We need the carrier that holds an optical test module's circuit board and front panel. Datum: centre-line, back of the panel, panel's lower edge; mm.

- Board: underside at height 7, on M2.5 press-in standoffs (4.2 holes, 6 long) at x ±39, depths 20.5 and 140.5, and x ±24.13, depth 144.24. It is lowered in with its plug fitted.
- Front: a 13.5 x 15 port body passes at height 15.5, M2.5 screws at x ±22, height 23.5. Both must shift 0.35 each way. A tether head, 3.6 wide and 8.5 tall, sits at x +14.9, height 15.5.
- Rear: the plug's shell, 47 wide, passes above height 6.1. Press-in nuts (4.2 holes) at x ±36, height 22, depth 150.
- Cover's inside: 114 wide to height 16, 93 wide to height 28, ending at depth 151. Host floor at 0.5.

The panel pulls forward with up to 100 N. Keep it light. 1,500 a year, no tooling money.

Light weight and no tooling lead to 1 mm 5052-H32 aluminium, laser-cut and folded with 1 mm inside radii. One blank gives the floor, two low sides and both end walls. The sides stop at the board's underside, and the corners stay open so that the walls can fold.

The end walls follow the cover's stepped section with 0.5 mm of play at the sides. The front wall has a 14.5 x 16 mm window for the port body, 0.5 mm clear each way, and 3.2 mm holes that give the M2.5 screws their 0.35 mm of shift. A separate 4.6 x 9 mm window clears the tether's head.

The rear wall is cut out 48 mm wide and open to the top, down to height 5.7 mm, so the board can be lowered in with its plug already soldered on. Six 4.2 mm holes in the floor and two in the rear wall take the pressed hardware.

The part in CadQuery (millimetres):

```python
"""Chassis."""

import cadquery as cq

PLATE_H = 31
PANEL_X, PANEL_Z = 22, 23.5
PORT_Z = PLATE_H / 2
WIDE_M25 = 3.2
SHEET, BEND_R = 1, 1
CASE_L, TOP_X, TOP_Z, STEP_X, STEP_Z = 150, 47.5, 29, 58, 17
REAR_X = 36
REAR_Z = 22
FLOOR_Z, WALL_PLAY, SIDE_X, HEAD_WINDOW = 1, 0.5, 56.5, (4.6, 9)
STANDOFF_D, CLINCH_D = 4.2, 4.2
BOARD_Z = 7
BOARD_T = 1.6
BOARD_GAP = 0.5
BOARD_TOP = BOARD_Z + BOARD_T
REAR_NOTCH = (82, 2.5)
PITCH = 2.54
SHELL_W = 47
SHELL_DROP = 2.5
PLUG_EDGE = 5.3
PLUG_EAR_X = 24.13
PLUG_Y = CASE_L - BOARD_GAP - REAR_NOTCH[1] - PLUG_EDGE  # row a
ROOT_X = 14.9
BOSS_W = 13.5
BOSS_H = 15
TRAY_Y = 80.5
POST_X = 39
POST_DY = 60
POSTS = [(x, TRAY_Y + dy) for dy in (-POST_DY, POST_DY) for x in (-POST_X, POST_X)]
PLUG_EARS = [(x, PLUG_Y + PITCH) for x in (-PLUG_EAR_X, PLUG_EAR_X)]
OUTER_R = BEND_R + SHEET


def both(x, *rest):
    return [(-x, *rest), (x, *rest)]


def trough(width, length, bottom, top, axis, radius):
    """Block centred on the chassis, its two lower edges along the axis rounded."""
    return (
        cq.Workplane("XY", origin=(0, (CASE_L + SHEET) / 2, bottom))
        .box(width, length, top - bottom, centered=(True, True, False))
        .edges(f"|{axis} and <Z")
        .fillet(radius)
    )


def end_wall(rear):
    """(x, z) of an end wall above its bend, from right to left: it follows the cover's section, with play."""
    inset = SHEET + WALL_PLAY
    top = TOP_Z - (OUTER_R if rear else inset)
    step, riser, side, root = STEP_Z - inset, TOP_X - inset, STEP_X - inset, SIDE_X - OUTER_R
    half = [(root, FLOOR_Z + OUTER_R), (side, BOARD_Z), (side, step - BEND_R), (side - BEND_R, step), (riser, step), (riser, top - BEND_R), (riser - BEND_R, top)]
    if rear:
        half += [(SHELL_W / 2 + 0.5, top), (SHELL_W / 2 + 0.5, BOARD_TOP - SHELL_DROP - 0.4)]
    return half + [(-x, z) for x, z in reversed(half)]


tangent = FLOOR_Z + OUTER_R
width, length = 2 * SIDE_X, CASE_L + SHEET

# floor with its two sides
sides = trough(width, length - 2 * OUTER_R, FLOOR_Z, BOARD_Z, "Y", OUTER_R).cut(
    trough(width - 2 * SHEET, length - 2 * OUTER_R, FLOOR_Z + SHEET, BOARD_Z, "Y", BEND_R)
)

# floor with the bends of the end walls
ends = trough(width - 2 * OUTER_R, length, FLOOR_Z, tangent + 1, "X", OUTER_R).cut(
    trough(width - 2 * OUTER_R, length - 2 * SHEET, FLOOR_Z + SHEET, tangent + 1, "X", BEND_R)
)

# The play of the front wall's openings lets plate and port be set to the host's threads.
front_wall = (
    cq.Workplane("XZ")
    .polyline(end_wall(rear=False))
    .close()
    .pushPoints([(0, PORT_Z)])
    .rect(BOSS_W + 2 * WALL_PLAY, BOSS_H + 2 * WALL_PLAY)
    .pushPoints(both(PANEL_X, PANEL_Z))
    .circle(WIDE_M25 / 2)
    .extrude(-SHEET)
)
head_window = (
    cq.Workplane("XZ", origin=(ROOT_X, 0, PORT_Z))
    .rect(*HEAD_WINDOW)
    .extrude(-SHEET)
    .edges("|Y")
    .fillet(0.5)
)
front_wall = front_wall.cut(head_window)

rear_wall = (
    cq.Workplane("XZ", origin=(0, CASE_L, 0))
    .polyline(end_wall(rear=True))
    .close()
    .pushPoints(both(REAR_X, REAR_Z))
    .circle(CLINCH_D / 2)
    .extrude(-SHEET)
)

standoff_holes = (
    cq.Workplane("XY")
    .pushPoints(POSTS + PLUG_EARS)
    .circle(STANDOFF_D / 2)
    .extrude(BOARD_Z)
)

result = sides.union(ends).union(front_wall).union(rear_wall).cut(standoff_holes)
```
